Couple a gearmotor to a roller brush so that the brush can be slid off endwise, without tools at this end. Positions are along the axis from the brush's middle.

Motor: 8 mm shaft with a flat that leaves 3.5 mm from the axis, ending at 265 mm; its pilot face is at 285 mm. Brush: a tube ending at 256 mm, with a 12.1 mm socket 38 mm deep and a 3 mm cross pin at 246 mm. The brush can move no more than 20 mm towards its other end. A plastic dust disc, 3.5 mm thick with an 11.9 mm bore, has to be located between tube and motor.

Torque is 0.7 N m, 1.25 N m at peak, at 300 rpm. The motor's shaft also carries this end of the brush. The place is dusty and outdoors. 200 a year.

The hub sits straight on the motor's shaft and carries the brush on a spigot, so there is no second bearing to line up. It is turned from 303 stainless, from both ends.

The spigot is 11.98 mm in diameter and starts at 240.3 mm. It lies 15.7 mm deep in the tube, which fits the 20 mm that the brush can move. A slot across its tip, 3.2 x 7.5 mm, takes the cross pin and leaves it 0.3 mm of end play. At peak, the pin pushes on the two prongs with about 1.25 / 0.008 = 156 N each.

At 263 mm the body steps up to 16 mm, and the dust disc is pushed against this shoulder. The 8 mm bore is 17 mm deep and ends 1 mm short of the spigot, which stays solid. Around the bore the wall is 4 mm, enough for an M4 set screw on the shaft's flat. The body ends at 281 mm, 4 mm off the motor's pilot.

CAD program (build123d, mm):

```python
"""Drive hub. Sits on the gearmotor's shaft, so that nothing needs aligning; its z is the distance from the middle of the brush."""

from build123d import *

UPPER, LOWER = SIDES = 1, -1
SHAFT_D = 8
SHAFT_PLAY = 0.02
LEAD_IN = 0.3
TUBE_D = 20
JOURNAL_D = 12
PIN_D = 3
PIN_X = {UPPER: 246, LOWER: 226}
PIN_SLOT = (3.2, 7.5)
DRIVE_HUB_X = (263, 281)
DRIVE_HUB_D = 16
DRIVE_BORE_DEPTH = 17
DRIVE_SCREW_X = 272
BOTTOM = (Align.CENTER, Align.CENTER, Align.MIN)
TOP = (Align.CENTER, Align.CENTER, Align.MAX)


def turned(*points):
    """The half section through (radius, z) points, ready to revolve about Z."""
    with BuildSketch(Plane.XZ) as half:
        with BuildLine():
            Polyline(*points, close=True)
        make_face()
    return half.sketch


def mouths(part, d):
    """The edges of a part's bores of this diameter."""
    return part.edges().filter_by(GeomType.CIRCLE).filter_by(lambda edge: abs(2 * edge.radius - d) < 0.001 and edge.is_closed)


def facing(at, normal, x_dir=None):
    """The place whose z points along normal."""
    return Plane(at, x_dir or ((0, 1, 0) if abs(normal[0]) > 0.5 else (1, 0, 0)), normal).location


def fork_x(side):
    """Where the hub's forked tip lies, from the middle of the brush; UPPER is the motor's end, where the pin has 0.3 mm of end play."""
    return PIN_X[side] + PIN_D / 2 - PIN_SLOT[1] + (0.3 if side == UPPER else 0)


def fork(side):
    """The slot that takes the tube's cross pin."""
    with BuildPart() as slot:
        with Locations((0, 0, fork_x(side))):
            Box(TUBE_D, *PIN_SLOT, align=BOTTOM)
    return slot.part


tip, (shoulder, end), spigot, body = fork_x(UPPER), DRIVE_HUB_X, (JOURNAL_D - SHAFT_PLAY) / 2, DRIVE_HUB_D / 2
with BuildPart() as hub:
    revolve(turned((0, tip), (spigot - 0.5, tip), (spigot, tip + 0.5), (spigot, shoulder), (body, shoulder), (body, end), (0, end)), Axis.Z)
    with Locations((0, 0, end)):
        Cylinder(SHAFT_D / 2, DRIVE_BORE_DEPTH, align=TOP, mode=Mode.SUBTRACT)
    chamfer(mouths(hub, SHAFT_D).sort_by(Axis.Z)[-1], LEAD_IN)
    add(fork(UPPER), mode=Mode.SUBTRACT)
    with Locations(facing((0, 0, DRIVE_SCREW_X), (1, 0, 0))):
        Cylinder(2, DRIVE_HUB_D, align=BOTTOM, mode=Mode.SUBTRACT)

result = hub.part
```
